- Drives water through a duct with a 78 mm bore: 25 N at 3,000 rpm and 0.3 N m. Seen from downstream, it turns anticlockwise to push water toward the outlet; it also runs in reverse.
- Datum: the shaft's axis, z toward the outlet.
- It slips over a motor rotor, 36 mm in diameter, from z = −1 to a flat end at z = 26. That end has M3 threads at radius 10, 0 and 180 degrees, and 4 mm cooling holes at 90 and 270 degrees.
- Upstream, four fixed struts have their rear edges at z = −4 at radius 20, sloping to z = 11 at radius 39. The fixed hub there is 40 mm across.
- Downstream, a fixed 40 mm hub starts at z = 30. It is open toward the propeller: a hollow 35 mm across at its mouth and 10 mm deep leaves room for screw heads and cooling water.
- Fresh and salt water. 40 a year.

The blades must work both ways, so their sections are flat with round edges. Three of them are set left-handed.

The pitch angle falls from 28 degrees at radius 22 to 17 degrees at the tip. 2π × r × tan(angle) then stays near 73 mm, and every radius advances the water alike. The tips are trimmed to radius 38, 1 mm inside the duct.

Twisted blades on a thin cup suit printing from PA12 powder; 40 a year would not repay a mould. Each blade carries about 9 N some 11 mm outside the hub. On a root of 31 × 2.7 mm that is under 3 MPa.

The hub is 40 mm, flush with its fixed neighbours. Its 36.5 mm bore leaves a 1.75 mm wall over the rotor. A 3 mm end wall takes the two M3 screws and continues the cooling holes.

The part in CadQuery (millimetres):

```python
"""Left propeller."""

import math
import cadquery as cq

CLEAR = {2: 2.4, 2.5: 2.9, 3: 3.4, 4: 4.5}  # clearance holes
EDGE = 0.5  # lead-in chamfer
HUB_R, PROP_R, BLADES = 20, 38, 3
ROTOR_D = 36
DISC_Z = (21, 26)
ROTOR_SCREW_R = 10
ROTOR_VENT_D = 4
PROP_Z = (-2.5, 29)  # its rim runs 1.2 clear of the struts
PROP_SECTIONS = ((13, 25, 38, 3.2, 15), (22, 33, 28, 2.6, 17), (30, 35, 21, 2.2, 19), (38.5, 22, 17, 1.8, 20.5))  # radius, chord, pitch angle, thickness, z


def polar(radius, angle):
    return radius * math.cos(math.radians(angle)), radius * math.sin(math.radians(angle))


def around(radius, angles):
    return [polar(radius, a) for a in angles]


def rod(d, z0, z1, at=((0, 0),)):
    return cq.Workplane("XY", origin=(0, 0, z0)).pushPoints(at).circle(d / 2).extrude(z1 - z0)


def blade(sections, reach):
    """One propeller blade along x, lofted through its sections and trimmed to the tip's circle."""
    wires = [
        cq.Workplane("YZ", origin=(radius, 0, z)).slot2D(chord, thickness, angle).val()
        for radius, chord, angle, thickness, z in sections
    ]
    loft = cq.Workplane(obj=cq.Solid.makeLoft(wires))
    return loft.intersect(rod(2 * reach, -50, 50))


def make_propeller_right():
    part = rod(2 * HUB_R, *PROP_Z)
    one = blade(PROP_SECTIONS, PROP_R)
    for i in range(BLADES):
        part = part.union(one.rotate((0, 0, 0), (0, 0, 1), i * 360 / BLADES))
    room = ROTOR_D / 2 + 0.25
    pocket = (
        cq.Workplane("XZ")
        .polyline([(0, PROP_Z[0]), (room + EDGE, PROP_Z[0]), (room, PROP_Z[0] + EDGE), (room, DISC_Z[1]), (0, DISC_Z[1])])
        .close()
        .revolve(360, (0, 0), (0, 1))
    )
    return (
        part.cut(pocket)
        .cut(rod(CLEAR[3], DISC_Z[1], PROP_Z[1], around(ROTOR_SCREW_R, (0, 180))))
        .cut(rod(ROTOR_VENT_D, DISC_Z[1], PROP_Z[1], around(ROTOR_SCREW_R, (90, 270))))
    )


result = make_propeller_right().mirror("XZ")
```
